Tools bolt to this part at the end of a hired-out welding robot, and are changed often; the face follows ISO 9409-1-50-4-M6, with a 63 mm spigot, a 31.5 mm recess, four M6 threads and a 6 mm pin hole on a 50 mm circle. Measured back from that face, it sits on a force-measuring disc at 20 mm, which offers a 27 mm hub 6 mm thick with an 8 mm bore, four 5.5 mm holes at 45° and two 4.02 mm holes at 0° and 180°, all on an 18 mm circle. A fixed housing surrounds it with a 63.6 mm opening from 6.5 to 14 mm and a 50 mm bore behind that; the plate must not rub on it, yet dust and splashes must stay out. It bears up to 54 N m; 4,000 a year.

Everything the tool feels must go through the measuring disc, so the plate touches metal only at its 27 mm hub. The spigot has 0.3 mm of air all round in the housing, and its back stops at 13 mm, 1 mm short of the housing's floor. A soft O-ring of 2 mm section closes the gap; its groove leaves 1.6 mm, a fifth of squeeze.

Frequent tool changes would wear M6 threads in aluminium. The four holes are therefore tapped M8 × 1 for steel inserts with a 9 mm collar. All holes are blind, so nothing gets past the O-ring. The insert holes leave 1.2 mm to the bottom of the groove. Their 7 mm core holes stop 2.2 mm short of the flange's back; the point of an ordinary 118° drill would take 2.1 mm of that, so I finish them with a flat-bottomed drill, to 10.8 mm and no deeper.

At the back a 7.8 mm pilot finds the disc's bore, two pressed 4 mm pins clock it and four M5 threads hold it. The shape is round throughout, so I turn it from 6061-T6, drill it and anodise it.

The part in build123d (millimetres):

```python
"""Tool plate."""

import math
from build123d import *

LEAD_IN = 0.5
PITCH = {3: 0.5, 4: 0.7, 5: 0.8, 6: 1, 8: 1.25, 10: 1.5}
TOOL_SPIGOT = 63
TOOL_RECESS = 31.5
TOOL_RECESS_DEEP = 6.2
TOOL_CIRCLE = 50
TOOL_PIN = 6
TOOL_THICK = 13
TOOL_THREAD = 9
TOOL_SEAL_AT = -9.8
GROOVE_R = 30.2
GROOVE_WIDE = 2.7
INSERT_D = 8
INSERT_PITCH = 1
INSERT_COLLAR_D = 9
INSERT_COLLAR = 1
SENSOR_AT = -20
SENSOR_PLAY = 0.2
SENSOR_HUB = 27
HUB_CIRCLE = 18
HUB_PILOT = 8
HUB_PIN = 4
DOWN = (Align.CENTER, Align.CENTER, Align.MAX)


def broken(points):
    """A closed outline in which a corner (r, z, c) is chamfered by c."""
    out = []
    for k, p in enumerate(points):
        if len(p) == 2 or not p[2]:
            out.append(p[:2])
            continue
        for q in (points[k - 1], points[(k + 1) % len(points)]):
            part = p[2] / math.dist(p[:2], q[:2])
            out.append((p[0] + (q[0] - p[0]) * part, p[1] + (q[1] - p[1]) * part))
    return out


def outline(points, plane=Plane.XZ):
    with BuildSketch(plane) as sketch:
        Polygon(*broken(points), align=None)
    return sketch.sketch


def around(r, angles, z=0):
    return [Rot(0, 0, a) * Pos(r, 0, z) for a in angles]


def spaced(count, start=0):
    return [start + 360 * k / count for k in range(count)]


FLIP = Rot(180, 0, 0)


def hole(d, depth):
    Cylinder(d / 2, depth, align=DOWN, mode=Mode.SUBTRACT)


def blind_thread(d, depth):
    hole(d, depth)
    hole(round(d - PITCH[d], 1), depth + 3 * PITCH[d])


TOOL_PLATE_PROFILE = [(0, SENSOR_AT - 3), ((HUB_PILOT - SENSOR_PLAY) / 2, SENSOR_AT - 3, LEAD_IN), ((HUB_PILOT - SENSOR_PLAY) / 2, SENSOR_AT), (SENSOR_HUB / 2, SENSOR_AT), (SENSOR_HUB / 2, -TOOL_THICK), (TOOL_SPIGOT / 2, -TOOL_THICK, LEAD_IN),
                      *[(r, TOOL_SEAL_AT + side * GROOVE_WIDE / 2) for r, side in ((TOOL_SPIGOT / 2, -1), (GROOVE_R, -1), (GROOVE_R, 1), (TOOL_SPIGOT / 2, 1))],
                      (TOOL_SPIGOT / 2, 0, LEAD_IN), (TOOL_RECESS / 2, 0, LEAD_IN), (TOOL_RECESS / 2, -TOOL_RECESS_DEEP), (0, -TOOL_RECESS_DEEP)]

with BuildPart() as part:
    revolve(outline(TOOL_PLATE_PROFILE), Axis.Z)
    with PolarLocations(TOOL_CIRCLE / 2, 4, 45):  # blind, so that nothing gets past the O-ring
        hole(INSERT_COLLAR_D, INSERT_COLLAR)
        hole(INSERT_D, TOOL_THREAD)
        hole(INSERT_D - INSERT_PITCH, TOOL_THREAD + 1.8)
    with Locations(*[p * FLIP for p in around(HUB_CIRCLE / 2, (0, 180), SENSOR_AT)]):
        hole(HUB_PIN, 7)
    with Locations((TOOL_CIRCLE / 2, 0)):  # 6 H7, open for the tool's own pin
        hole(TOOL_PIN, 8)
    with Locations(*[p * FLIP for p in around(HUB_CIRCLE / 2, spaced(4, 45), SENSOR_AT)]):
        blind_thread(5, 8)

result = part.part
```
